A restrike sharpens the final form of a 2 mm stainless half shell over a fixed post. The post has the shell's inside form, about an axis x in its base, with z up.

- Radii: 86 mm from x -170 to -161; 83 from -154 to -145; 90 from -133 to 31; 84 from 43 to 72; 86 from 80 to 170; 84 from 178 to 205.
- Boss: top 114 x 86 mm at x 125, z 100, dipping to z 87 between x 94 and 148. In the dip, an oval 36 x 72 mm rises to z 94 at x 121.
- Pad: 54 x 58 mm at x -34, to z 95.
- Screws must not mark the shell.
- A flat riser carries the whole base, and is open to screws from below.
- A 16 mm spring pin at x 18, y 30 frees the shell; its head and spring need a room 24 mm wide and 56 mm deep.
- 1,000 kN a stroke. One a year.

Here the shell gets its last detail under 1,000 kN, so any hole for a screw head would print into it. The post is held from below instead: four M12 threads and two blind 12 mm dowel holes lie in its base. The threads are cut before hardening, because a tap would not cut them afterwards.

The material is D2, five-axis milled, hardened, polished and PVD coated, since stainless sheet is pressed hard against it at every stroke. About 63,800 mm² of base remains beside the holes and the vent's groove, so the blow gives 16 MPa there.

Oval and pad are part of the same block. Loose inserts would leave joints that show in the shell. Their rims are rounded by 2 mm and their roots by 3 mm.

The spring pin has a 16 mm bore, with the room for its head and spring below. Each end face has a hole 16 mm wide and 30 mm deep for a lifting pin. An 8 mm vent runs down at x 18. Alone it would end on the flat riser, which would shut it, so no air would get out. A groove in the base, 6 mm wide and 4 mm deep, therefore leads from the vent straight out to the side at y -90. It is milled before hardening, and is narrower than the vent so that its cutter starts there without touching the wall. Its roof at z 4 lies 1 mm below the shell's edge, so it can't print into the shell.

CAD program (CadQuery, mm):

```python
"""Restrike post."""

from math import radians, tan
import cadquery as cq

PITCH, TAP_DRILL = 1.75, 10.2  # M12
DOWEL_LENGTH, DOWEL_ROOM = 40, 3
ROOT_R = 0.5  # inside corners and grinding reliefs of hardened pieces
SIDES = (1, -1)


def corners(xs, y):
    return [(x, side * y) for x in xs for side in SIDES]


SHELL_R, SHELL_LEFT, SHELL_RIGHT = 90, -170, 205
# start, end and radius of each band
LIP, NECK, BARREL = (SHELL_LEFT, -161, 86), (-154, -145, 83), (-133, 31, SHELL_R)
WAIST, COLLAR, TAIL = (43, 72, 84), (80, 170, 86), (178, SHELL_RIGHT, 84)
SHELL = [(x, radius) for start, end, radius in (LIP, NECK, BARREL, WAIST, COLLAR, TAIL) for x in (start, end)]
BOSS_X, BOSS, BOSS_R, BOSS_TOP, BOSS_DEPTH, FORM_DRAFT = 125, (114, 86), 20, 100, 42, 18
STEP_FILLET, END_FILLET, BOSS_FILLET, DETAIL_ROOT, DETAIL_RIM = 10, 6, 6, 3, 2
SADDLE = [(84, BOSS_TOP), (94, 87), (148, 87), (158, BOSS_TOP)]  # x, z
OVAL, OVAL_X, OVAL_TOP = (36, 72), 121, 94
CROWN_PAD_X, CROWN_PAD, CROWN_PAD_TOP, CROWN_PAD_R, CROWN_PAD_DEPTH = -34, (54, 58), 95, 8, 14
FORM_DOWELS, DOWEL_D = [(-125, 0), (178, 0)], 12
# from below, into threads that are cut before hardening
SCREW_SIZE, SCREW_LENGTH, SCREW_SEAT, SCREWS = 12, 100, 78, corners([-140, 175], 45)
VENT_AT, VENT_D = (18, 0), 8
VENT_GROOVE = (6, 4)  # width and depth; it stays below the shell's edge at z 5
POST_BAR_Z, POST_BAR_HOLE, FLOOR_R = 45, (16, 30), 2  # holes for lifting pins, and the floors of all loose holes
EJECTOR_PIN_D, REAR_PIN_AT = 16, (18, 30)
EJECTOR_HEAD_T = 6
EJECTOR_ROOM_D = 24
EJECTOR_SPRING_FITTED = 50
EJECTOR_SHOULDER = EJECTOR_SPRING_FITTED + EJECTOR_HEAD_T


def box_2d(x0, y0, x1, y1):
    """Selects the corners of a sketch inside a rectangle."""
    return cq.selectors.BoxSelector((x0, y0, -1), (x1, y1, 1))


def mound(x, size, radius, top, depth, rim, saddle=None):
    """A drafted pad whose top has that size, with a rounded rim."""
    grow = depth * tan(radians(FORM_DRAFT))
    base = cq.Sketch().rect(size[0] + 2 * grow, size[1] + 2 * grow).vertices().fillet(radius + grow)
    pad = (
        cq.Workplane("XY", origin=(x, 0, top - depth))
        .placeSketch(base)
        .extrude(depth + (1 if saddle else 0), taper=FORM_DRAFT)
    )
    if saddle:
        left, right = x - size[0], x + size[0]
        dip = (
            cq.Sketch()
            .polygon([(left, top + depth), (left, top), *saddle, (right, top), (right, top + depth), (left, top + depth)])
            .vertices(box_2d(left + 1, 0, right - 1, top + 1))
            .fillet(STEP_FILLET)
        )
        pad = pad.cut(cq.Workplane("XZ").placeSketch(dip).extrude(size[1], both=True))
    # the outer edges of the crest, without those that cross it
    return (
        pad.faces()
        .filter(lambda f: f.normalAt().z > 0.5)
        .edges("(not |Y) or >X or <X")
        .fillet(rim)
    )


def blend(body, pad, radius):
    """Joins a pad to the body, with a fillet where their surfaces meet."""
    pieces = (body.val(), pad.val())

    def on_seam(edge):
        middle = cq.Vertex.makeVertex(*edge.positionAt(0.5).toTuple())
        return all(middle.distance(piece) < 0.01 for piece in pieces)

    return body.union(pad).edges().filter(on_seam).fillet(radius)


def bores(points, d, depth):
    """Round holes from the base upwards."""
    return cq.Workplane("XY").pushPoints(points).circle(d / 2).extrude(depth)


# The inside of the half shell, about an axis along x
profile = (
    cq.Sketch()
    .polygon([(SHELL_LEFT, 0), *SHELL, (SHELL_RIGHT, 0), (SHELL_LEFT, 0)])
    .vertices(box_2d(SHELL_LEFT + 1, 1, SHELL_RIGHT - 1, SHELL_R + 1))
    .fillet(STEP_FILLET)
    .reset()
    .vertices(
        box_2d(SHELL_LEFT - 1, 1, SHELL_LEFT + 1, SHELL_R + 1)
        + box_2d(SHELL_RIGHT - 1, 1, SHELL_RIGHT + 1, SHELL_R + 1)
    )
    .fillet(END_FILLET)
    .reset()
)
post = cq.Workplane("XY").placeSketch(profile).revolve(180, (0, 0, 0), (1, 0, 0))
post = blend(post, mound(BOSS_X, BOSS, BOSS_R, BOSS_TOP, BOSS_DEPTH, BOSS_FILLET, SADDLE), STEP_FILLET)
post = blend(post, mound(OVAL_X, OVAL, OVAL[0] / 2 - 2, OVAL_TOP, OVAL_TOP - SADDLE[1][1] + 1, DETAIL_RIM), DETAIL_ROOT)
post = blend(post, mound(CROWN_PAD_X, CROWN_PAD, CROWN_PAD_R, CROWN_PAD_TOP, CROWN_PAD_DEPTH, DETAIL_RIM), DETAIL_ROOT)

# Ejector pin, with room for its head and spring
post = post.cut(bores([REAR_PIN_AT], EJECTOR_PIN_D, BOSS_TOP))
post = post.cut(bores([REAR_PIN_AT], EJECTOR_ROOM_D, EJECTOR_SHOULDER).edges(">Z").fillet(ROOT_R))

# Holes for lifting pins
bar_d, bar_depth = POST_BAR_HOLE
for x, side, floor in ((SHELL_RIGHT, 1, "<X"), (SHELL_LEFT, -1, ">X")):
    post = post.cut(
        cq.Workplane("YZ", origin=(x, 0, POST_BAR_Z))
        .circle(bar_d / 2)
        .extrude(-side * bar_depth)
        .edges(floor)
        .fillet(FLOOR_R)
    )

# Vent, and the groove in the base that leads its air out to the side, since the riser shuts its foot
post = post.cut(bores([VENT_AT], VENT_D, BOSS_TOP))
groove_w, groove_depth = VENT_GROOVE
post = post.cut(
    cq.Workplane("XY", origin=(VENT_AT[0], -SHELL_R - 1, 0))
    .box(groove_w, SHELL_R + 1, groove_depth, centered=(True, False, False))
    .edges("|Y and >Z")
    .fillet(ROOT_R)
)

# Threaded two pitches deeper than the screw goes, drilled three pitches deeper again
engaged = SCREW_LENGTH - SCREW_SEAT
post = post.cut(bores(SCREWS, SCREW_SIZE, engaged + 2 * PITCH))
post = post.cut(bores(SCREWS, TAP_DRILL, engaged + 5 * PITCH))

# Blind dowel holes
post = post.cut(bores(FORM_DOWELS, DOWEL_D, DOWEL_LENGTH / 2 + DOWEL_ROOM).edges(">Z").fillet(ROOT_R))

result = post
```
